- Fairs the front of an underwater thruster's shaft and turns with it at 3,300 rpm, in either direction.
- Datum: the cone's back plane, z forward on the shaft axis.
- Behind it, across a gap of 0.2 mm, is the bearing of a fixed hub 32 mm across. The flow must pass smoothly from one to the other.
- A steel shaft collar, 10 mm across and 7 mm long, starts at z = 0 and must be housed. It carries the shaft's thrust in reverse.
- The 4 mm shaft ends at z = 12.8.
- The collar's M3 set screw sits at z = 3.5, stands 2.6 mm out of the collar, and must be reached with the cone in place.
- Fresh, chlorinated and salt water; sun.
- 200 a year.

Nothing but water loads this piece, since the motor's bell takes the thrust ahead and the collar takes it in reverse. It can therefore be a light fairing, bonded over that collar. Powder-printed PA12 gives the curved outside, the stepped blind bore and the cross hole in one piece without tooling, and is then painted.

The base matches the hub at 32 mm. It runs straight for 5.8 mm, then closes on a 60 mm arc to a tip 33.8 mm from the back. The tip is blunted to 1.2 mm across.

Inside, a 10.2 mm pocket, 7 mm deep, takes the collar with room for adhesive. A 4.5 mm bore goes on to 14.8 mm, so the shaft's end stays 2 mm clear. One 3.4 mm radial hole lets the set screw and its key through.

The model, in CadQuery:

```python
"""Nose cone. A nylon fairing over the shaft collar. The set screw goes in from the -y side.

Here z counts from the thruster's middle, so the cone's back plane, the brief's datum, lies at z = 23.2."""

import cadquery as cq

CLEAR = {1.6: 1.8, 2: 2.4, 2.5: 2.9, 3: 3.4, 4: 4.5, 5: 5.5}  # clearance holes
CORE_R = 16
CONE_SHOULDER = 29
CONE_TIP = 57
CONE_ARC = 60
LINER_END = 22
SHAFT_D = 4
BELL_END = -24
END_PLAY = 0.2
SHAFT_L = 60
SHAFT_COLLAR = (10, 7)


def rod(d, z0, z1):
    return cq.Workplane("XY", origin=(0, 0, z0)).circle(d / 2).extrude(z1 - z0)


NOSE_FACE, NOSE_BORE_END = LINER_END + 1 + END_PLAY, BELL_END + SHAFT_L + 2
NOSE_SCREW_Z = NOSE_FACE + SHAFT_COLLAR[1] / 2

cone = (
    cq.Workplane("XZ")
    .moveTo(0.6, CONE_TIP)
    .lineTo(0, CONE_TIP)
    .lineTo(0, NOSE_FACE)
    .lineTo(CORE_R, NOSE_FACE)
    .lineTo(CORE_R, CONE_SHOULDER)
    .radiusArc((0.6, CONE_TIP), -CONE_ARC)
    .close()
    .revolve(360, (0, 0, 0), (0, 1, 0))
)
screw_hole = (
    cq.Workplane("XZ", origin=(0, 0, NOSE_SCREW_Z))
    .circle(CLEAR[3] / 2)
    .extrude(CORE_R + 1)
)

result = (
    cone
    .cut(rod(SHAFT_D + 0.5, NOSE_FACE, NOSE_BORE_END))
    .cut(rod(SHAFT_COLLAR[0] + 0.2, NOSE_FACE, NOSE_FACE + SHAFT_COLLAR[1]))
    .cut(screw_hole)
)
```
